A fixed cover closes the middle of a linear axis over a 780 mm opening between two end blocks, in dusty air, while a carriage runs beneath it and reaches out past both its edges. From the base and mid-width, the carriage's arms have inner faces at ±25, its deck lies at 40.5 mm with four plastic glides up to 41.5, and a load plate passes above at 50; two 1 mm dust strips, undersides at 44.8, have inner edges at ±23 that the cover must guide, and each end block offers a seat at 44.8, 30.4 mm wide and 20.8 mm long from the block's inner face, with its inner corners and the edges of its mouth rounded to 4 mm, and two M3 threads at ±10, 402 mm from mid-length. A hand may press with 50 N anywhere, and 600 covers are needed yearly.

Strip grooves along the whole length make this an extrusion in 6063-T6, sawn to length.

- **Width:** 48.5 mm leaves 0.75 mm to each carriage arm.
- **Thickness:** 7 mm, from 41.8 to 48.8 mm. This leaves 0.3 mm over the glides. Under 50 N the bar alone would bend 5 mm (I = 1,380 mm⁴, 780 mm span), so near the carriage it relies on the glides.
- **Strip grooves:** 1.6 mm high and 1.75 mm deep. The strip's edge enters 1.25 mm.
- **Ends:** milled to tongues 30 mm wide and 4 mm thick, which rest on the seats at 44.8 mm.
- **Slots:** the screw holes are 2 mm longer than wide, so, with 0.8 mm free before the end blocks, each end takes up 0.8 mm either way in the lengths of cover and frame. Counterbores 1.8 mm deep sink the 1.65 mm button heads fully.

CAD program (CadQuery, mm):

```python
"""Cover."""

import cadquery as cq

LENGTH, WIDTH, HEIGHT = 850, 110, 50
HEAD_L = 35
BODY_L = LENGTH - 2 * HEAD_L
GAP = 0.5  # room between a strip's edge and the floor of its groove
CLEAR = {3: 3.4, 4: 4.5, 5: 5.5}
HEAD_ROOM_D = 6.2  # round the head of ISO 4762 or ISO 7380 M3
RAIL_Y, SEAT_H = 32, 10.5
BLOCK_T = 24
PLATE_H = SEAT_H + BLOCK_T
STRIP_W, STRIP_T = 18, 1
GUIDE_PLAY = 0.3
ROLLER_D = 9
ROLLER_H = PLATE_H + GUIDE_PLAY + STRIP_T + ROLLER_D / 2
STRIP_H = ROLLER_H + ROLLER_D / 2  # underside of the outer run
GUIDE_LOW_H, GUIDE_HIGH_H = STRIP_H - GUIDE_PLAY, STRIP_H + STRIP_T + GUIDE_PLAY
LANE_IN = RAIL_Y - STRIP_W / 2 - GAP
RELIEF_DEPTH = 0.3
EDGE_R = 0.5
HEAD_LOW_H = RELIEF_DEPTH
HEAD_T = 48.5
HEAD_TOP_H = HEAD_LOW_H + HEAD_T
COVER_T = 7
COVER_END_PLAY = 0.8
TONGUE_W, TONGUE_L, TONGUE_T, TONGUE_R = 30, 20, 4, 4
COVER_SCREW_Y = 10
COVER_SCREW_DEPTH = 12
COVER_SLOT, COVER_HEAD_DEPTH = 2, 1.8  # the slots take up the lengths of cover and body
RIB_W, RIB_GAP = 14, 0.75
GAP_IN = RAIL_Y - RIB_W / 2 - RIB_GAP
SIDES = (-1, 1)
COVER_SCREWS = [(s * (BODY_L / 2 + COVER_SCREW_DEPTH), t * COVER_SCREW_Y) for s in SIDES for t in SIDES]


def both_sides(half):
    """A symmetric outline from the corners (y, height) of its right half."""
    return half + [(-y, h) for y, h in reversed(half)]


def cover_section():
    return both_sides([(GAP_IN, HEAD_TOP_H - COVER_T), (GAP_IN, GUIDE_LOW_H), (LANE_IN, GUIDE_LOW_H),
                       (LANE_IN, GUIDE_HIGH_H), (GAP_IN, GUIDE_HIGH_H), (GAP_IN, HEAD_TOP_H)])


def cover_plan():
    """Corners of the cover seen from above, with a tongue at each end."""
    shoulder, tip, out = BODY_L / 2 - COVER_END_PLAY, BODY_L / 2 + TONGUE_L, GAP_IN + 1
    half = [(shoulder, -out), (shoulder, -TONGUE_W / 2), (tip, -TONGUE_W / 2),
            (tip, TONGUE_W / 2), (shoulder, TONGUE_W / 2), (shoulder, out)]
    return half + [(-x, -y) for x, y in half]


plan = (
    cq.Workplane("XY")
    .polyline(cover_plan()).close()
    .extrude(HEIGHT)
    .edges("|Z").edges("not (<Y or >Y)").fillet(TONGUE_R)
)

under_tongues = (
    cq.Workplane("XY", origin=(0, 0, HEAD_TOP_H - TONGUE_T - COVER_T))
    .pushPoints([(s * (BODY_L / 2 - COVER_END_PLAY + TONGUE_L), 0) for s in SIDES])
    .box(2 * TONGUE_L, WIDTH, COVER_T, centered=(True, True, False))
)

cover = (
    cq.Workplane("YZ")
    .polyline(cover_section()).close()
    .extrude(BODY_L / 2 + TONGUE_L, both=True)
    .edges("|X").edges("not (<Z or >Z)").fillet(0.4)
    .edges("|X").edges("<Z or >Z").fillet(EDGE_R)
    .intersect(plan)
    .cut(under_tongues)
)

for wide, depth in ((HEAD_ROOM_D, COVER_HEAD_DEPTH), (CLEAR[3], TONGUE_T)):
    slots = (
        cq.Workplane("XY", origin=(0, 0, HEAD_TOP_H))
        .pushPoints(COVER_SCREWS)
        .slot2D(COVER_SLOT + wide, wide)
        .extrude(-depth)
    )
    cover = cover.cut(slots)

result = cover
```
